Inside a survey airplane, a box under the wing carries the autopilot, a payload and a mapping camera. This is its floor. Positions are aft of its front edge and from the centreline.

- Side walls: inner faces 40 mm out, 2 mm thick, with slots 18.2 x 2.2 mm centred at 22, 59 and 96 mm.
- Cross frames, 2 mm thick, stand on it at 0 and at 116 mm.
- Autopilot stack: four M3 standoffs on a 30.5 mm square centred at 90 mm, nuts below. Its board covers 48 to 112 mm and 30 mm each side.
- Payload: 0.35 kg, 56 mm wide, centred at 25 mm, held by a 20 mm strap round the floor.
- Mapping camera, 23 x 25 mm, taped underneath at 62 mm. Its lead comes up beside the board with a plug of 8 x 3.4 mm.
- Worst load: 4 g, so 14 N from the payload.
- Mass matters, and electronics may change without new tooling. 10,000 a year.

Since the hole pattern may change with the electronics, the floor is laser cut, from 2 mm birch plywood. The plate is 80 x 118 mm, and three tabs on each side, 18 mm wide, carry its load into the side walls.

Four 3.2 mm holes take the autopilot's standoffs. Two slots of 3 x 22 mm, their inner edges 28 mm from the centre, pass the payload's strap close against its sides. Slots of 22 x 8 mm at 33 mm out let the camera's lead and plug through beside the board; there is one on each side.

Two windows of 20 x 32 mm take out about 1.7 g. They leave 37 mm of whole plywood between them, which the taped camera needs. The payload's 14 N at mid-span makes 280 N mm over the 80 mm between walls. The 46 mm of plywood left in all ahead of and behind the front window then sees about 9 MPa, so 2 mm is enough.

The model, in FreeCAD:

```python
"""Box floor. x is from the centreline, y aft from the airplane's nose: the floor's front edge is at y = 368."""

import FreeCAD as App
import Part
from FreeCAD import Vector

PLY = 2  # birch plywood
BOTH = (1, -1)
BOX_X = 40
FORMER_Y = (368, 484)
FLOOR_TABS = (390, 427, 464)
FLOOR_TAB = 18
STACK = 30.5  # square of M3 holes under flight electronics
PAYLOAD_Y, PAYLOAD_HALF = 393, 28  # the free front of the box's floor, and its strap
STRAP = (20, 1.2)
PILOT_Y = 458
POWER_HALF = 30
MAPPER_Y = 430


def slab(u0, u1, v0, v1, radius=0):
    box = Part.makeBox(u1 - u0, v1 - v0, PLY, Vector(u0, v0, 0))
    if radius:
        upright = [e for e in box.Edges if e.BoundBox.ZLength > PLY / 2]
        box = box.makeFillet(radius, upright)
    return box


def slot(x, y, length, width):
    r = width / 2
    v0, v1 = y - length / 2 + r, y + length / 2 - r
    right = Part.LineSegment(Vector(x + r, v0, 0), Vector(x + r, v1, 0))
    back = Part.Arc(Vector(x + r, v1, 0), Vector(x, v1 + r, 0), Vector(x - r, v1, 0))
    left = Part.LineSegment(Vector(x - r, v1, 0), Vector(x - r, v0, 0))
    front = Part.Arc(Vector(x - r, v0, 0), Vector(x, v0 - r, 0), Vector(x + r, v0, 0))
    wire = Part.Wire([edge.toShape() for edge in (right, back, left, front)])
    return Part.Face(wire).extrude(Vector(0, 0, PLY))


def stack(y):
    return [(i * STACK / 2, y + j * STACK / 2) for i in BOTH for j in BOTH]


floor = slab(-BOX_X, BOX_X, FORMER_Y[0], FORMER_Y[1] + PLY)
tabs = [slab(-BOX_X - PLY, BOX_X + PLY, y - FLOOR_TAB / 2, y + FLOOR_TAB / 2) for y in FLOOR_TABS]
floor = floor.multiFuse(tabs).removeSplitter()

holes = [Part.makeCylinder(3.2 / 2, PLY, Vector(x, y, 0)) for x, y in stack(PILOT_Y)]
for y in (PAYLOAD_Y, PILOT_Y + 4):
    holes.append(slab(-10, 10, y - 16, y + 16, 6))
for side in BOTH:
    x = side * (PAYLOAD_HALF + 1.5)
    half = (STRAP[0] + 2) / 2
    holes.append(slab(x - 1.5, x + 1.5, PAYLOAD_Y - half, PAYLOAD_Y + half))  # for the payload's strap
    holes.append(slot(side * (POWER_HALF + 3), MAPPER_Y + 4, 22, 8))  # for a lead and its plug

result = floor.cut(holes)
Part.show(result)
```
